- Pivot of one jaw in a robot's claw. Distances are from the claw's middle plane, alike on both sides.
- The jaw is a stack of a worm wheel between two plates, doweled together, reaching out to 12 mm. It is bored 8 H7 throughout.
- Two fixed palm plates, from 12.5 to 16.5 mm, have 8 H7 holes.
- Load at full grip: about 2.8 kN across the pin, mostly from the worm.
- The jaw swings 36 degrees in about seven seconds.
- It should come out for a change of jaw without opening the gearing. Wet and gritty; a hundred a year.

Each palm plate takes half of the 2.8 kN. In shear that is 1,400 N on 50 mm², only 28 MPa. The jaw's stack is stiff and ends 0.5 mm from the palm, so the bending lever is short: 4.5 mm between the middles of neighbouring plates. That gives 6.3 N m, or about 128 MPa on a 7.95 mm pin. Stainless 303 carries it and doesn't rust into its holes.

The pin is straight, with 0.05 mm of play, so it slides out from either side. A 6 mm groove for a standard clip lies just outside each palm plate, with 0.1 mm to spare. Nothing bends the pin out there. It ends 3 mm past each groove, for 40.7 mm in all, with 0.8 mm chamfers to find the holes. It is short enough to turn from each end without a centre.

The model, in build123d:

```python
"""Jaw pin."""

import math
from build123d import *

PALM_Z = 12.5
PALM_T = 4


def outline(corners):
    """A face through corners (u, v) or (u, v, radius)."""
    points, ends = [Vector(c[0], c[1]) for c in corners], []
    with BuildSketch(mode=Mode.PRIVATE) as sketch:
        with BuildLine():
            for k, (corner, p) in enumerate(zip(corners, points)):
                if len(corner) == 2:
                    ends.append((p, p))
                    continue
                a, b = (points[k - 1] - p).normalized(), (points[(k + 1) % len(points)] - p).normalized()
                half, radius = math.acos(a.dot(b)) / 2, corner[2]
                ends.append((p + a * (radius / math.tan(half)), p + b * (radius / math.tan(half))))
                ThreePointArc(ends[-1][0], p + (a + b).normalized() * (radius / math.sin(half) - radius), ends[-1][1])
            for (_, a), (b, _) in zip(ends, ends[1:] + ends[:1]):
                if (a - b).length > 1e-6:
                    Line(a, b)
        make_face()
    return sketch.sketch.face()


def turned(profile, places=(Location(),), mode=Mode.ADD):
    """Revolves a profile of (diameter, z) or (diameter, z, corner radius) about Z."""
    solid = Solid.revolve(Plane.XZ * outline([(p[0] / 2, *p[1:]) for p in profile]), 360, Axis.Z)
    add([place * solid for place in places], mode=mode)


def clipped_pin(d, groove, seat, width, collar=()):
    """A pin about z = 0 with a groove for a DIN 6799 clip at each end."""
    end = seat + width + 3
    centre = [(2.5, end), (0, end - 2.16)] if end > 3 * d else [(0, end)]
    half = [*collar, (d, seat), (groove, seat), (groove, seat + width), (d, seat + width), (d, end - 0.8), (d - 1.6, end), *centre]
    turned([(a, -z) for a, z in half[::-1]] + half)


with BuildPart() as pin:
    clipped_pin(7.95, 6, PALM_Z + PALM_T + 0.1, 0.75)

result = pin.part
```
